Job: join a robot's arm to the carrier that hangs from it. The arm's eye holds two ball bearings with 25 mm bores, centred 36.5 mm either side of the middle plane, which is the datum. The carrier has a cheek on each side. In each cheek sits a cap with a blind bore of 25.01 mm, open from 44 mm out and closed at 61.25 mm. The caps' sleeves also clamp the bearings' inner rings against a spacer, so the rings stand still with the carrier. The pin must go in by hand from one side, because the second cheek is lined up on it. Worst load is 5 kN across the joint, in an emergency stop. We make 360 robots a year; each has one such joint.

The caps close both ends and clamp the rings, so the pin needs no head, groove or thread. A plain cylinder is enough, and it can go in from either side.

It is 24.99 mm in diameter. That slides into the rings and the caps by hand yet leaves only hundredths of play, so it can line up the second cheek. Such a size calls for grinding after turning. At 122 mm long it fills both blind bores, with 0.25 mm left at each end so that the caps still seat.

Each bearing passes 2.5 kN to a sleeve whose middle is 16 mm further out: 40 N m, or 26 MPa in a 25 mm section. Strength therefore does not decide the steel. C45 grinds cleanly and resists dents better than mild steel. A 0.5 mm lead-in at both ends finds the bores.

The part in CadQuery (millimetres):

```python
"""Main pin."""

import cadquery as cq

LEAD_IN = 0.5
B6205 = (25, 52, 15, 33.6)
PIN_L = 122

result = (
    cq.Workplane("XY")
    .cylinder(PIN_L, (B6205[0] - 0.01) / 2)
    .faces("<Z or >Z")
    .edges()
    .chamfer(LEAD_IN)
)
```
